Two motor leads, each 1 mm thick, lie in an open groove under each half of a foam glider's wing. Something must keep them in and leave the underside smooth.

- The lead groove is 2.6 mm wide. A second groove, 1.6 mm wide and holding a glued rod, runs parallel with its centre 5 mm further aft.
- Measured from the aircraft's centre, the fuselage's flank is at 16 mm and the motor's housing begins at 76 mm. The leads enter the groove at 81 mm and must stay free there.
- The underside is flat and moulded in EPP, a polypropylene foam.
- Wind at about 8 m/s, and up to about 16 m/s in the propeller's slipstream, from 58 mm outward; grass on landing; dry weather.
- Practically no mass: below 0.1 g each.
- One for each wing half, so 200,000 a year.

The leads weigh almost nothing and only need a lid. A self-adhesive PET film 0.05 mm thick does it with no visible step: 56 x 12 x 0.05 mm weighs about 0.05 g. It is cut on a steel-rule die. Its adhesive is a tacky synthetic rubber made for polypropylene, since ordinary acrylic grips this foam poorly.

The 12 mm width covers both grooves. Set from 4 mm ahead of the lead groove's centre to 8 mm behind it, the film has 2.7 mm of foam to stick to in front, 2.9 mm between the grooves and 2.2 mm behind.

The 56 mm length runs from 18 to 74 mm from the centre. It stops 2 mm short of the fuselage and 2 mm short of the motor's housing, so it needs no trimming and leaves the leads' entry open. The corners have a 2 mm radius, since a sharp corner is the first to lift in grass.

The model, in CadQuery:

```python
"""Groove tape.

The origin is the middle of its outer face, 46 mm from the aircraft's centre and 2 mm aft of the lead groove's centre.
x runs along the span, y aft; the upper face sticks to the wing.
"""

import cadquery as cq

TAPE_LENGTH = 56
TAPE_WIDTH = 12
TAPE_THICK = 0.05

result = (
    cq.Workplane("XY")
    .rect(TAPE_LENGTH, TAPE_WIDTH)
    .extrude(TAPE_THICK)
    .edges("|Z")
    .fillet(2)
)
```
